This part lines the open bay for an air conditioner's water tank, and bears the tilting cradle that weighs it. Datum: floor under the front's middle; x right, y back, z up.

- Front panel: back face y = 1, opening x = ±189, z = 158 to 419. Rear wall: y = 300. Both can be drilled to suit.
- Bolt ends below reach z = 141. Foam above: z = 423 for y = 129 to 161, rising 7° to front and rear.
- Cradle: 361 mm wide, on a 6 mm pivot rod at y = 90.6, z = 151.8. A second rod, 157 mm behind, swings from level to 7.5° up and must be stopped at both ends. Clips on the rods sit at x = ±206. Load: 100 N.
- Outside the right wall: an M5 spring post at y = 246.2, z = 345.8, pulled down by 34 N; a live switch on M3 screws at (y, z) = (202.1, 180.1) and (224.3, 190.4), adjustable by 2 mm. No finger may reach it.
- 600 yearly.

The bay is splashed but lightly loaded, so 1 mm galvanised DX51D does. It is laser cut, for its many odd holes, and folded into a U, with its floor at z = 142, just over the bolt ends. The outer faces are at x = ±205, where the rod clips run against them.

The walls also do the cradle's work. The pivot rod turns in 6.3 mm holes. The second rod moves in slots 8 mm wide and 26.5 mm long: 20.5 mm of travel plus the rod. The slot ends are the stops, so no other piece is needed.

The walls rise to within about 4 mm of the foam, which shuts fingers out from the switch. One of the switch's screws has a plain hole and the rear one a slot, so the switch swings to set it.

At the front, flanges turn in to the opening and fold back, so that their cut edges point away from the user's hand. At the rear, 21 mm flanges turn out for the screws.

The part in CadQuery (millimetres):

```python
"""Tank housing."""

from math import radians, tan
import cadquery as cq

T = 1
RELIEF = 3
BASE_RIM = 150
LOWER_TOP = 433
BAY_W, BAY_Z, BAY_RETURN = 378, (158, 419), 8
DIVIDER_Y, FLANGE = 300, 21
LINING_T = 6
TRAY_Y, TRAY_Z, TRAY_FALL, GUTTER_W, HOUSING_Z = 15.5, (429, 470), 7, 32, (142, 422)  # the tray's floor falls to a gutter from the front and the rear
DRAIN_AT = (144, 145)
TILT, TANK_BACK = 7.5, 81
TANK = cq.Location((0, 0, BAY_Z[0]), (1, 0, 0), TILT) * cq.Location((0, TANK_BACK, 0))
HOUSING_X = 205
ROD_D = 6
PIVOT = (8, -18)
TRIP_ROD = (165, -18)
SPRING_L = 168
SWITCH_HOLES, SWITCH_SET = (22.2, 10.3), 2  # V3 microswitch; its rear screw slides 2 each way to set it
PILOT = 2.7
M3_CLEAR = 3.4
M5_CLEAR = 5.5

PIVOT_AT, TRIP_UP = (cq.Vector((TANK * cq.Location((0, *spot))).toTuple()[0]) for spot in (PIVOT, TRIP_ROD))
TRIP_DOWN = PIVOT_AT + cq.Vector(0, TRIP_ROD[0] - PIVOT[0], 0)
POST_SEAT = (TRIP_UP.y, TRIP_UP.z + ROD_D / 2 + SPRING_L + 2.5)  # a screw between two nuts; its head keeps the hook on
SWITCH = (TRIP_UP.y - 33, TRIP_UP.z + 13)
SWITCH_SCREWS = [(SWITCH[0] + s * SWITCH_HOLES[0] / 2, SWITCH[1] + s * SWITCH_HOLES[1] / 2) for s in (1, -1)]
HOUSING_SCREW_Z = (201, 371)


def tray_floor(margin=0):
    """The underside of the tray's floor, from front to rear."""
    return [(y, TRAY_Z[0] + (abs(y - DRAIN_AT[1]) - GUTTER_W / 2) * tan(radians(TRAY_FALL)))
            for y in (TRAY_Y + margin, DRAIN_AT[1] - GUTTER_W / 2, DRAIN_AT[1] + GUTTER_W / 2, DIVIDER_Y - margin)]


# floor and walls, bent from one strip
floor, rim = HOUSING_Z
channel = (
    cq.Workplane("XZ", origin=(0, DIVIDER_Y - RELIEF, 0))
    .moveTo(-HOUSING_X, rim)
    .vLineTo(floor + 2 * T)
    .tangentArcPoint((2 * T, -2 * T))
    .hLineTo(HOUSING_X - 2 * T)
    .tangentArcPoint((2 * T, 2 * T))
    .vLineTo(rim)
    .hLineTo(HOUSING_X - T)
    .vLineTo(floor + 2 * T)
    .tangentArcPoint((-T, -T))
    .hLineTo(-HOUSING_X + 2 * T)
    .tangentArcPoint((-T, T))
    .vLineTo(rim)
    .close()
    .extrude(DIVIDER_Y - BAY_RETURN - 2 * RELIEF)
)

# flanges: inward at the front, outward at the rear
flange_z = BASE_RIM + 2 * RELIEF
side = (
    cq.Workplane("XY", origin=(0, 0, flange_z))
    .moveTo(BAY_W / 2, BAY_RETURN)
    .vLineTo(3 * T)
    .tangentArcPoint((2 * T, -2 * T))
    .hLineTo(HOUSING_X - 2 * T)
    .tangentArcPoint((2 * T, 2 * T))
    .vLineTo(DIVIDER_Y - 2 * T)
    .tangentArcPoint((T, T))
    .hLineTo(HOUSING_X + FLANGE)
    .vLineTo(DIVIDER_Y)
    .hLineTo(HOUSING_X + T)
    .tangentArcPoint((-2 * T, -2 * T))
    .vLineTo(3 * T)
    .tangentArcPoint((-T, -T))
    .hLineTo(BAY_W / 2 + 2 * T)
    .tangentArcPoint((-T, T))
    .vLineTo(BAY_RETURN)
    .close()
    .extrude(HOUSING_Z[1] - flange_z)
)

# each wall rises to the tray's lining, so that no finger passes to the switch
top = [(BAY_RETURN + RELIEF, LOWER_TOP), *[(y, z - LINING_T - 1) for y, z in tray_floor(2 * RELIEF)[1:]]]
wall = (
    cq.Workplane("YZ", origin=(HOUSING_X, 0, 0))
    .polyline([(top[0][0], BAY_Z[0]), (top[-1][0], BAY_Z[0]), *top[::-1]])
    .close()
    .extrude(-T)
)
side = side.union(wall)
housing = channel.union(side).union(side.mirror("YZ"))

# the pivot's holes and the trip rod's slots, through both walls
way, mid = TRIP_UP - TRIP_DOWN, (TRIP_UP + TRIP_DOWN) * 0.5
rod_holes = (
    cq.Workplane("YZ")
    .moveTo(PIVOT_AT.y, PIVOT_AT.z)
    .circle(ROD_D / 2 + 0.15)
    .moveTo(mid.y, mid.z)  # the slot's ends stop the cradle
    .slot2D(way.Length + ROD_D, ROD_D + 2, 90 + TILT / 2)
    .extrude(HOUSING_X + T, both=True)
)

# the spring's post and the switch, on the right wall
wall_holes = (
    cq.Workplane("YZ", origin=(HOUSING_X, 0, 0))
    .moveTo(*POST_SEAT)
    .circle(M5_CLEAR / 2)
    .moveTo(*SWITCH_SCREWS[1])
    .circle(M3_CLEAR / 2)
    .moveTo(*SWITCH_SCREWS[0])  # the switch swings about its front screw
    .slot2D(2 * SWITCH_SET + M3_CLEAR, M3_CLEAR, -65)
    .extrude(5, both=True)
)

# pilot holes for the tapping screws
front_pilots = (
    cq.Workplane("XZ")
    .pushPoints([(x, z) for x in (195, -195) for z in HOUSING_SCREW_Z])
    .circle(PILOT / 2)
    .extrude(5, both=True)
)
rear_pilots = (
    cq.Workplane("XZ", origin=(0, DIVIDER_Y + T, 0))
    .pushPoints([(x, z) for x in (217, -217) for z in HOUSING_SCREW_Z])
    .circle(PILOT / 2)
    .extrude(5, both=True)
)

result = housing.cut(rod_holes).cut(wall_holes).cut(front_pilots).cut(rear_pilots)
```
